Bomb squads like to clip lights and sensors to their robot's arm. Two short mounting points on top of the forearm are to take them, so 60 are needed a year.

What is fixed:
- one sits on a 4 mm cover, the other on a 2 mm cover; the two must be interchangeable;
- each cover is flat and has two 4.5 mm holes, 60 mm apart, on its centre line;
- before the covers go on the robot, their undersides are free to reach; afterwards only the top is.

What it must do:
- take a hand-tightened clamp on its long edges, and an accessory of up to 2 kg;
- give the clamp a positive stop against sliding along the arm;
- show no screw heads on top that would foul a clamp;
- stand knocks and rain.

This is a small solid block, 96 × 40 × 18 mm, milled from aluminium 6061-T6 and turned over once in soft jaws. The long parallel edges give a clamp its grip.

Friction alone would let an accessory creep, so the top is cut across, 7 mm deep. There is one 10 mm groove, 8 mm off the middle, and a 9 mm step at each end. A key on the clamp drops into the groove and stops it both ways. The steps are open at the block's ends, so a lip in one of them doesn't keep the clamp from sliding off that end; a clamp without a key needs a lip in each step.

The top stays free of screws, because the block is held from below. Two M4 threads, 60 mm apart, are cut 10 mm deep into the underside. Screws that reach 8 mm in have two diameters of thread, and both covers can use the same block with different screw lengths. The drillings end about 6 mm under the top and lie clear of the groove and steps. The corners have a 4 mm radius, and the block is powder coated.

CAD program (build123d, mm):

```python
"""Accessory rail."""

import math
from build123d import *

PITCH = {3: 0.5, 4: 0.7, 5: 0.8, 6: 1, 8: 1.25, 10: 1.5, 12: 1.75}
RAIL_SCREWS = (-30, 30)
CUT = Mode.SUBTRACT
ALONG = {"X": Vector(1, 0, 0), "Y": Vector(0, 1, 0), "Z": Vector(0, 0, 1)}
ACROSS = {"X": Plane.YZ, "Y": Plane.XZ, "Z": Plane.XY}


def point(axis, spot, height):
    return ACROSS[axis].from_local_coords(tuple(spot)) + ALONG[axis] * height


def at(axis, spot, height, sign=1):
    """A place whose z points along the axis, or against it."""
    turn = {"X": (0, 90 * sign, 0), "Y": (-90 * sign, 0, 0), "Z": (90 - 90 * sign, 0, 0)}[axis]
    return Location(point(axis, spot, height), turn)


def grid(us, vs):
    return [(u, v) for u in us for v in vs]


def both(size, centre=0):
    return centre - size, centre + size


def outline(corners):
    """A sketch through corners (u, v) or (u, v, radius)."""
    spots, ends = [Vector(c[0], c[1]) for c in corners], []
    for k, corner in enumerate(corners):
        here = spots[k]
        if len(corner) < 3 or not corner[2]:
            ends.append((here, None, here))
            continue
        back, on = (spots[k - 1] - here).normalized(), (spots[(k + 1) % len(spots)] - here).normalized()
        half = math.acos(back.dot(on)) / 2
        reach, rise = corner[2] / math.tan(half), corner[2] / math.sin(half) - corner[2]
        ends.append((here + back * reach, here + (back + on).normalized() * rise, here + on * reach))
    with BuildSketch(mode=Mode.PRIVATE) as sketch:
        with BuildLine():
            for (start, middle, end), following in zip(ends, ends[1:] + ends[:1]):
                if middle is not None:
                    ThreePointArc(start, middle, end)
                if (following[0] - end).length > 1e-6:
                    Line(end, following[0])
        make_face()
    return sketch.sketch


def rect(u0, u1, v0, v1, radius=0):
    return outline([(u0, v0, radius), (u1, v0, radius), (u1, v1, radius), (u0, v1, radius)])


def slab(sketch, axis, start, end, mode=Mode.ADD):
    """Extrudes a sketch along an axis."""
    placed = Pos(ALONG[axis] * min(start, end)) * (ACROSS[axis] * sketch)
    extrude(placed, amount=abs(end - start), dir=ALONG[axis], mode=mode)


def block(xs, ys, zs, mode=Mode.ADD):
    slab(rect(*xs, *ys), "Z", *zs, mode)


def boss(diameter, axis, spots, start, end, mode=Mode.ADD):
    with Locations(*[at(axis, spot, (start + end) / 2) for spot in spots]):
        Cylinder(diameter / 2, abs(end - start), mode=mode)


def holes(diameter, axis, spots, start, end):
    boss(diameter, axis, spots, start, end, CUT)


def tapped(thread, axis, spots, face, end):
    """Blind threads, drilled three pitches deeper."""
    holes(thread, axis, spots, face, end)
    holes(round(thread - PITCH[thread] + 0.01, 1), axis, spots, face, end + math.copysign(3 * PITCH[thread], end - face))


with BuildPart() as rail:
    slab(rect(-48, 48, -20, 20, 4), "Z", 0, 18)
    for x in (-44, 8, 44):
        block(both(5, x), both(20), (11, 18), CUT)
    tapped(4, "Z", grid(RAIL_SCREWS, [0]), 0, 10)

result = rail.part
```
